A pilot must be able to overpower a servo by making its clutch slip. Two of these linings grip a flat steel web, one on each side.

- Together they slip at about 4 N m under an axial force of 540 N, so 2 N m each.
- Each turns with a metal backing face 29 mm across, with a centring step 20.5 mm across and 0.8 mm high.
- On one side the web lies in a recess of 30 mm bore. The web's flat begins outside an 18 mm bush.
- A 16 mm sleeve on one backing face runs through the bush. With new linings it ends level with the web's far side. The other backing face slides toward it as the linings wear, and its step would land on the sleeve's end.
- They run dry and slip rarely, at a few turns a minute, from -40 to +70 °C.
- Metal must not touch metal before the lining is well worn.
- 800 a year are needed.

Torque per face is friction × force × mean radius. A resin-bonded material at an assumed 0.3 and 540 N needs 2 / (0.3 × 540) = 12.3 mm. A ring of 29 by 21 mm has a mean radius of 12.6 mm and gives 2.04 N m.

Its outside matches the backing face and clears the 30 mm recess. Its bore passes over the 20.5 mm step with 0.5 mm of play. The area is 314 mm², so the pressure is 1.7 MPa.

At 1.5 mm thick, 0.7 mm stands above the centring step. The sliding step meets the sleeve when both linings together have lost 0.7 mm, so each can wear by only about 0.35 mm. From there the sleeve takes the axial force, the clutch slips too easily and more force does not help. Both linings must be renewed before then.

A lining that has lost under a quarter of its thickness is not well worn, so the clutch as drawn misses this need. The washer can stay, but its neighbours must change. A recess in the face of the sliding step, 17 mm across and 1 mm deep, lets the step pass over the sleeve. The drum that carries the web stands only 0.5 mm off the mount and moves toward it as the lining on that side wears, so its end there must be cut back by 0.5 mm. Each lining can then lose 0.7 mm before a step meets the web.

Phenolic laminate is faced, turned, bored and parted off. The edges stay square to keep the full area. The parted side, the rougher one, is bonded, and the faced side rubs. The friction value is still to be tested over temperature.

The part in FreeCAD (millimetres):

```python
"""Friction washer."""

import FreeCAD as App
import Part
from FreeCAD import Vector

LINING_OD = 29
LINING_ID = 21
LINING_T = 1.5

washer = Part.makeCylinder(LINING_OD / 2, LINING_T).cut(Part.makeCylinder(LINING_ID / 2, LINING_T))

result = washer
Part.show(result)
```
